In a cup gripper, one gear on a motor shaft drives two opposed brass racks, so that the jaws open and close together by 11 mm each. The racks have module 0.5 and 20° teeth, with pitch lines 6 mm either side of the shaft's axis; measured down from the frame's lower face they lie between 8 and 14 mm. The 6 mm D-shaft ends 10 mm below that face, its flat 2.5 mm from the axis. Above the racks, rail carriages stand 7 mm from the axis on both sides. The motor gives 0.28 N m, and twice that at a stall, in steam from a boiling bath. We need 100 a year.

Pitch lines 6 mm from the axis and module 0.5 fix 24 teeth. Steam calls for stainless steel; 303 turns and hobs easily, and runs against brass rather than its own kind.

The toothed face is 6 mm wide, as thick as the racks. At a stall on a cup each rack takes 0.56 N m / 12 mm = 47 N, but when one jaw alone is stopped, its rack takes 0.56 N m / 6 mm = 93 N. Over 5.5 mm of shared face, with a form factor near 0.34, that bends a tooth at about 100 MPa, about half of the 190 MPa at which annealed 303 may yield.

The blank is turned 12.5 mm long, with a 6 mm reamed bore. Its hub is 10.5 mm across, just under the 10.75 mm root circle, so the hob can run out over it, and it passes between the rail carriages. An M3 set screw in the hub, 9.5 mm from the toothed end, bears on the shaft's flat. The teeth are thinned by 0.03 mm for running play.

The part in CadQuery (millimetres):

```python
"""Pinion. Its toothed end is at z = 0, 13.5 mm below the frame's lower face, and z points up toward the frame."""

import math
import cadquery as cq

MODULE = 0.5
PINION_TEETH = 24
PINION_FACE = 6
PINION_L = 12.5
PINION_HUB = 10.5
PINION_R = MODULE * PINION_TEETH / 2
PINION_BORE = 6
PINION_FLAT = 2.5
PINION_SCREW_Z = 9.5

base, root, tip = PINION_R * math.cos(math.radians(20)), PINION_R - 1.25 * MODULE, PINION_R + MODULE


def half_tooth(r):
    roll = math.acos(min(base / r, 1))
    return (math.pi * MODULE / 4 - 0.015) / PINION_R + math.tan(math.radians(20)) - math.radians(20) - math.tan(roll) + roll


flank = [(r, half_tooth(r)) for r in (root, base, PINION_R, PINION_R + MODULE / 2, tip)]
tooth = [(r, -a) for r, a in flank] + flank[::-1]
outline = [
    (r * math.cos(a + turn), r * math.sin(a + turn))
    for turn in [k * math.tau / PINION_TEETH for k in range(PINION_TEETH)]
    for r, a in tooth
]

hub = cq.Workplane("XY").circle(PINION_HUB / 2).extrude(PINION_L)
screw = cq.Workplane("XZ", origin=(0, 0, PINION_SCREW_Z)).circle(3 / 2).extrude(-(PINION_FLAT + 3))

pinion = (
    cq.Workplane("XY")
    .polyline(outline)
    .close()
    .extrude(PINION_FACE)
    .union(hub)
    .faces(">Z")
    .workplane()
    .hole(PINION_BORE)  # the gear motor's 6 mm shaft
    .cut(screw)  # the set screw bears on its flat
)

result = pinion
```
